The lower rear of a machine cabin needs a removable cover, which also takes the mains, air and cable entries. Thirty a year. Dimensions are y from the cabin's near side and z from the floor, in mm.

- Frame posts, 60 wide, at y 57 and 1,893; M5 screws at z 285 and 820.
- Folded side panels reach in to y 22 and 1,928. The frame starts at z 115; the upper cover starts at z 920.
- Boxes leave through an opening from y 670 to 1,120, open upward from z 780. The conveyor that takes them away stands behind the cover, its hood only 3 mm off.
- Mains gland M25 at (1805, 330); 22 mm isolator at (1805, 690).
- Two air units at (1670, 420) and (1540, 420): M5 screws 60 apart horizontally, hose through the middle.
- Cable bush for a 70 hole at (1250, 260).
- 92 mm filter fan with finger guard at (1805, 520), screws 108 apart vertically; earth stud at (1700, 620). Both take M4 threads.
- Board dust; no finger may reach the fan.

Everything here is an opening in one plane, so the panel is a flat 2 mm DC01 sheet, 1,894 × 803 mm, laser-cut in one go. It has no folds, and it weighs about 23 kg.

It stays 6 mm clear of the folded side panels and 2 mm below the upper cover, so they can stay on when it comes off. The conveyor has to be moved back first. Four screws hold it.

The box opening becomes a notch 450 wide and 138 deep in the top edge, with 20 mm corner radii.

Gland and isolator get 25.4 and 22.4 mm holes. The M4 threads for fan and earth would be too short in 2 mm sheet, so those holes are 5.4 mm for clinch nuts.

In front of the fan are seven slots of 80 × 6 mm instead of one round hole. They leave 7 × 472 = 3,300 mm² for air and stop a finger, but its tip can still reach up to 10 mm through a slot 6 wide. The fan sits right against the sheet, so its finger guard must face the slots. Board dust passes them and is held by the fan's filter.

CAD program (OpenSCAD, mm):

```openscad
// Lower back panel. X is y from the cabin's near side, Y is z from the floor, and the outer face lies on Z = 0.

$fn = 96;

CLEAR_5 = 5.5;  // clearance hole for M5
SHEET = 2;  // steel of all skins
CLINCH_HOLE = 5.4;
WIDTH = 1950;
SKIRT = 115;
SEAM_Z = 920;
DOOR_DEPTH = 22;
NEAR = 57;
TRUNK_HOLE = 70;
REAR_SCREWS = [170 + SKIRT, 820, 1020, 1750];
PASSAGE = [670, 1120, 780, 1350];  // the boxes' opening, y then z; it runs on into the upper cover

// y and z on the rear panel
INLET = [1805, 330];
ISOLATOR = [1805, 690];
FAN_AT = [1805, 520];
AIR_INLETS = [[1670, 420], [1540, 420]];
OUTLET = [1250, 260];
BACK_EARTH = [1700, 620];
FAN = [92, 92, 40];

module bore(diameter, at) {
    for (p = at) translate(p) circle(d = diameter);
}

// Rounded rectangles; with the radius at half the narrow side, slots.
module window(width, height, radius, at) {
    for (p = at) translate(p)
        hull()
            for (x = [-1, 1], y = [-1, 1])
                translate([x * (width / 2 - radius), y * (height / 2 - radius)])
                    circle(r = radius);
}

module rear_panel(z0, z1) {
    difference() {
        translate([DOOR_DEPTH + 6, z0])
            square([WIDTH - 2 * (DOOR_DEPTH + 6), z1 - z0]);
        window(PASSAGE[1] - PASSAGE[0], PASSAGE[3] - PASSAGE[2], 20,
               [[(PASSAGE[0] + PASSAGE[1]) / 2, (PASSAGE[2] + PASSAGE[3]) / 2]]);
        bore(CLEAR_5, [for (y = [NEAR, WIDTH - NEAR], z = REAR_SCREWS) if (z0 < z && z < z1) [y, z]]);
    }
}

function ears(size, centre = [0, 0]) =
    [for (d = [-1, 1]) centre + [0, d * (size[1] / 2 + 8)]];

linear_extrude(SHEET)
    difference() {
        rear_panel(SKIRT, SEAM_Z - 2);
        bore(25.4, [INLET]);
        bore(22.4, [ISOLATOR]);
        bore(CLEAR_5, [for (p = AIR_INLETS, d = [-1, 1]) p + [d * 30, 0]]);
        bore(TRUNK_HOLE, [OUTLET]);  // cables to the conveyor
        bore(16, AIR_INLETS);
        bore(CLINCH_HOLE, concat([BACK_EARTH], ears(FAN, FAN_AT)));
        window(80, 6, 3, [for (k = [-3:3]) FAN_AT + [0, 10 * k]]);  // air slots for the fan
    }
```
